- The rear shell of a tilting sewer camera, dry under 10 m of water. 60 a year.
- Datum: where the tilt axis (x) meets the lens axis (y, backward).
- Zoom block: 36 x 40 mm, from y -27 to 28, with a foam pad of about 4 mm behind it.
- Front bezel: joins at y -24; outline 55 x 71 with 10 mm corners; M3 threads at z ±31.5; its hollow, 48 x 64 mm, steps in to z ±26.5 round those.
- Left trunnion: plain, 9.96 mm, with its own O-ring at x 25.4; it ends at x 18.3 and has a flat facing forward at x 21.3.
- Right trunnion: M9 x 0.75, hollow for the leads, ends at x -21.5; its O-ring needs a seat of 9.6 x 2 mm.
- Fork: cheeks at x ±28.3, bridge at y 46, with 5.5 mm radii in the corners between them. The camera tilts 90 degrees each way.
- The tilt drive slips at 0.65 N m.

The shell must tilt past a bridge 46 mm behind its axis. Square rear corners at y 35, z 35.5 would sweep 49.9 mm and hit it. Bevels of 11 mm bring the sweep down to 42.9 mm. The tight places are the fork's inside corners: the ends of the shell's rear edges, at x ±27.5, sweep 42.7 mm and clear the 5.5 mm radii by only 0.3 mm, so both parts must be held to 0.1 mm there.

It is milled from 6061 and anodised. The pocket for the zoom block is cut from the front, to y 31, so the only large joint is the bezel's, with an O-ring groove in the front face. The rear wall is 4 mm thick; 1 bar loads it with about 3 MPa.

The side walls are 9.4 mm thick, but on the right a 13 mm round channel for the leads leaves 6 mm at the trunnion: 2 mm for its O-ring's seat and 4 mm of thread. The left trunnion slides in, and an M3 set screw, reached from the front face, presses on its flat; the bezel then covers that hole. The right one screws in, and its seat has a shallow lead-in, so the O-ring isn't cut. 

The bezel's screws come from behind, in open channels outside the seal.

The part in build123d (millimetres):

```python
"""Camera housing."""

from math import acos, atan2, cos, pi, radians, sin, tan
from build123d import *

LEFT = (1, 0, 0)
RIGHT = (-1, 0, 0)
BACK = (0, 1, 0)
AHEAD = (0, -1, 0)
UP = (0, 0, 1)
SIDES = (1, -1)
CUT = Mode.SUBTRACT
CLEAR = {2: 2.4, 2.5: 2.9, 3: 3.4, 4: 4.5, 5: 5.5, 6: 6.6}
DRILL_POINT = 140
GROOVE = {1: (1.5, 0.8), 1.5: (2, 1.15), 2: (2.7, 1.55)}  # O-ring cord: groove width and depth
TRUNNION_FIT = 10
TRUNNION_SCREW_X = 21.3
TRUNNION_SCREW_WAY = (4, 10)
TRUNNION_THREAD = 9
TRUNNION_IN = 21.5
TRUNNION_NECK = 8
TRUNNION_SEAT, TRUNNION_SEAT_DEPTH, TRUNNION_MOUTH, TRUNNION_MOUTH_ANGLE = TRUNNION_NECK + 2 * GROOVE[1][1], 2, 0.7, 20  # its O-ring's seat in the camera, and the lead-in
CAMERA_HALF = 27.5
CAMERA_HIGH = 35.5
CAMERA_R = 10
SEAM_Y = -24
CAMERA_BACK = 35
CAMERA_BEVEL = 11
BEZEL_SCREW_Z = 31.5
BEZEL_SCREW_Y = -14
ZOOM_HALF = 18
ZOOM_HIGH = 20
ZOOM_FLOOR = 31


def at(point, way=UP, x_dir=None):
    """A place whose z axis points the given way."""
    return Plane(point, x_dir or (LEFT if abs(way[0]) < 0.9 else UP), way).location


def plane_x(x):
    return Plane.YZ.offset(x)


def plane_y(y):
    return Plane.XZ.offset(-y)


def outline(circles, grow=0):
    """The face inside a band laid anticlockwise round circles (x, y, r); a negative r is a hollow corner."""
    circles = [(Vector(x, y), r + grow) for x, y, r in circles]
    if len(circles) == 1:
        return Face(Wire.make_circle(circles[0][1], Plane(circles[0][0])))
    runs, edges = [], []
    for (a, ra), (b, rb) in zip(circles, circles[1:] + circles[:1]):
        lean = (ra - rb) / (b - a).length
        out = atan2((b - a).Y, (b - a).X) - (acos(lean) if abs(lean) < 1 - 1e-9 else 0 if lean > 0 else pi)
        runs.append((out, *(c + Vector(cos(out), sin(out)) * r for c, r in ((a, ra), (b, rb)))))
    for (centre, r), (before, _, start), (after, end, onward) in zip(circles, runs[-1:] + runs, runs):
        if (end - start).length > 1e-6:
            middle = before + ((after - before) % (2 * pi) if r > 0 else -((before - after) % (2 * pi))) / 2
            edges.append(Edge.make_three_point_arc(start, centre + Vector(cos(middle), sin(middle)) * r, end))
        if (onward - end).length > 1e-6:
            edges.append(Edge.make_line(end, onward))
    return Face(Wire(edges))


def corners(points):
    """The circles that round an anticlockwise polygon's corners (x, y, r)."""
    circles = []
    for before, (x, y, r), after in zip(points[-1:] + points, points, points[1:] + points[:1]):
        u, v = ((Vector(*p[:2]) - Vector(x, y)).normalized() for p in (before, after))
        centre = Vector(x, y) + (u + v) * (r / abs(u.cross(v).Z))
        circles.append((centre.X, centre.Y, r if v.cross(u).Z > 0 else -r))
    return circles


def oblong(x0, x1, y0, y1, r=0):
    return [(x0 + r, y0 + r, r), (x1 - r, y0 + r, r), (x1 - r, y1 - r, r), (x0 + r, y1 - r, r)]


def both_sides(points):
    """A polygon's right half, from the bottom up, with its mirror image."""
    return points + [(-x, y, r) for x, y, r in reversed(points)]


def disc(d, x=0, y=0):
    return outline([(x, y, d / 2)])


def half_section(points):
    """A turned piece's section from corners (diameter, z); a third figure chamfers the corner or, if negative, rounds it."""
    spots = [Vector(p[0] / 2, 0, p[1]) for p in points]
    ends, edges = [], []
    for k, point in enumerate(points):
        size = point[2] if len(point) > 2 else 0
        u, v = ((spots[(k + step) % len(spots)] - spots[k]).normalized() for step in (-1, 1))
        half = radians(u.get_angle(v)) / 2
        back = size if size >= 0 else -size / tan(half)
        ends.append((spots[k] + u * back, spots[k] + v * back))
        if size > 0:
            edges.append(Edge.make_line(*ends[-1]))
        elif size < 0:
            edges.append(Edge.make_three_point_arc(ends[-1][0], spots[k] - (u + v).normalized() * size * (1 / sin(half) - 1), ends[-1][1]))
    edges += [Edge.make_line(a[1], b[0]) for a, b in zip(ends, ends[1:] + ends[:1]) if (a[1] - b[0]).length > 1e-6]
    return Face(Wire(edges))


def holes(points, way, *steps, lead=0, pointed=False):
    """Stepped holes (diameter, depth) from faces that look the given way; lead chamfers the mouth."""
    section, top = [(0, 0)], 0
    for d, depth in steps:
        section += [(d + 2 * lead, 0), (d, -lead)] if lead and not top else [(d, -top)]
        section.append((d, -depth))
        top = depth
    section.append((0, -top - pointed * steps[-1][0] / 2 / tan(radians(DRILL_POINT / 2))))
    tool = Solid.revolve(half_section(section), 360, Axis.Z)
    add([tool.moved(at(point, way)) for point in points], mode=CUT)


def seal_groove(plane, into, path, cord, grow=0):
    """The groove of a face seal whose middle lies grow outside the path."""
    width, depth = GROOVE[cord]
    band = Face(outline(path, grow + width / 2).outer_wire(), [outline(path, grow - width / 2).outer_wire()])
    extrude(plane * band, depth, into, mode=CUT)


BEZEL_ROOM = corners(both_sides([(4, -26.5, 4), (7.5, -32, 2), (24, -32, 6.5), (24, 32, 6.5), (7.5, 32, 2), (4, 26.5, 4)]))
SEAL_OFF = {1: 1.6, 1.5: 2}  # from a room's wall to the middle of its seal
CAMERA_SHAPE = oblong(-CAMERA_HALF, CAMERA_HALF, -CAMERA_HIGH, CAMERA_HIGH, CAMERA_R)

with BuildPart() as housing:
    extrude(plane_y(SEAM_Y) * outline(CAMERA_SHAPE), CAMERA_BACK - SEAM_Y, BACK)
    for side in SIDES:
        bevel = [(CAMERA_BACK - CAMERA_BEVEL, side * CAMERA_HIGH), (CAMERA_BACK, side * CAMERA_HIGH), (CAMERA_BACK, side * (CAMERA_HIGH - CAMERA_BEVEL))]
        extrude(plane_x(-CAMERA_HALF) * Face(Wire.make_polygon(bevel)), 2 * CAMERA_HALF, LEFT, mode=CUT)
        # the bezel's screws lie in channels
        extrude(plane_y(BEZEL_SCREW_Y) * outline([(0, side * BEZEL_SCREW_Z, 5.5), (0, side * 2 * CAMERA_HIGH, 5.5)]), CAMERA_BACK - BEZEL_SCREW_Y, BACK, mode=CUT)
        holes([(0, SEAM_Y, side * BEZEL_SCREW_Z)], AHEAD, (CLEAR[3], BEZEL_SCREW_Y - SEAM_Y))
    # seats of the trunnions; the left one's set screw is reached under the bezel
    holes([(CAMERA_HALF, 0, 0)], LEFT, (TRUNNION_FIT, CAMERA_HALF - ZOOM_HALF), lead=0.3)
    holes([(TRUNNION_SCREW_X, SEAM_Y, 0)], AHEAD, TRUNNION_SCREW_WAY, (3, -SEAM_Y))
    holes([(-CAMERA_HALF, 0, 0)], RIGHT, (TRUNNION_SEAT, TRUNNION_SEAT_DEPTH), (TRUNNION_THREAD, CAMERA_HALF - ZOOM_HALF))
    cheek = housing.faces().sort_by(Axis.X)[0]
    chamfer(cheek.inner_wires()[0].edges(), TRUNNION_MOUTH * tan(radians(TRUNNION_MOUTH_ANGLE)), TRUNNION_MOUTH, reference=cheek)
    # pocket for the zoom block, with a way for the wires down its right side
    extrude(plane_y(SEAM_Y) * outline(oblong(-ZOOM_HALF, ZOOM_HALF, -ZOOM_HIGH, ZOOM_HIGH, 6.4), 0.1), ZOOM_FLOOR - SEAM_Y, BACK, mode=CUT)
    extrude(plane_y(SEAM_Y) * disc(13, 6.5 - TRUNNION_IN), ZOOM_FLOOR - SEAM_Y, BACK, mode=CUT)
    seal_groove(plane_y(SEAM_Y), BACK, BEZEL_ROOM, 1, SEAL_OFF[1])

result = housing.part
```
